- Supports the upper run of a short toothed belt that carries magnets into a grinder.
- Datum: the drive pulley's axis, x along the belt, z up, mm.
- Pulleys: 74.6 diameter, at x 0 and x 620; the second can be slackened 7.5 toward the first.
- Belt: polyurethane, 58 wide, its tooth tips at z 34.8 on the upper run; 6 m/min.
- Side plates: inner faces 60 apart, with holes for M6 at x 80, 330 and 560, z 25.
- Load: six magnets, 1.5 kg in all, and now and then a leaning hand.
- Splashed with coolant; some grit comes in on the belt.
- 40 a year.

The belt slides on its tooth tips, so it needs a flat, hard surface at exactly z 34.8. Aluminium bar 60 x 20 mm has the right section as bought. It is sawn to 530 mm, milled to a slope at one end, drilled in a jig and hard anodised against wear by belt and grit.

At 60 mm wide the bar also spaces the side plates, and three M6 threads a side tie them together. The threads lie 9.8 mm below the top face, just above mid-thickness.

The bed runs from x 42 to 572. At its lower edge, where the pulleys come nearest, that leaves about 8 mm to the drive pulley and 14 mm to the other. When the second pulley is slackened by 7.5 mm, 6 mm remain. The belt is thus carried almost from pulley to pulley.

The drive pulley pulls the upper run toward x 0, so the teeth come onto the bed at x 572. A square top edge there would be level with their tips; a hand that leans on the belt would press them below the edge, and they would catch. The last 10 mm of the top therefore slope down by 3 mm, which is more than the 2.5 mm height of a tooth. Both corners of the slope are rounded to a radius of 2 mm before anodising. The flat top ends at x 562.

CAD program (FreeCAD, mm):

```python
"""Infeed slider bed."""

import math
import FreeCAD as App
import Part
from FreeCAD import Vector

T10_D = 74.6
T10_TOOTH = 2.5
INFEED_L = 620
CONVEYOR_GAP = 60
INFEED_BED_SCREWS = (80, 330, 560)
BED_SCREW_Z = 25
LEAD_IN = (10, 3, 2)  # length, fall, and radius of its corners
PITCH = {4: 0.7, 5: 0.8, 6: 1, 8: 1.25, 10: 1.5, 12: 1.75, 16: 2, 20: 2.5}


def tapped(m, face, depth, at):
    """Blind threads from a face; a negative depth runs against the axis. The drill goes three pitches further."""
    way = Vector(0, math.copysign(1, depth), 0)
    drill = round(m - PITCH[m], 1)
    tools = []
    for x, z in at:
        start = Vector(x, face, z)
        tools.append(Part.makeCylinder(m / 2, abs(depth), start, way))
        tools.append(Part.makeCylinder(drill / 2, abs(depth) + 3 * PITCH[m], start, way))
    return tools


length = INFEED_L
screws = INFEED_BED_SCREWS

top = T10_D / 2 - T10_TOOTH
end = length - 48
run, fall, radius = LEAD_IN
# The top slopes down where the belt's teeth come onto the bed, so that they don't catch
outline = [(42, top - 20), (end, top - 20), (end, top - fall), (end - run, top), (42, top)]
face = Part.Face(Part.makePolygon([Vector(x, -CONVEYOR_GAP / 2, z) for x, z in outline + outline[:1]]))
part = face.extrude(Vector(0, CONVEYOR_GAP, 0))
middles = [(edge, edge.CenterOfMass) for edge in part.Edges]
part = part.makeFillet(radius, [edge for edge, m in middles if abs(m.y) < 1 and m.x > end - run - 1 and m.z > top - fall - 1])
for side in (-1, 1):
    for tool in tapped(6, side * CONVEYOR_GAP / 2, -side * 15, [(x, BED_SCREW_Z) for x in screws]):
        part = part.cut(tool)

result = part.removeSplitter()
Part.show(result)
```
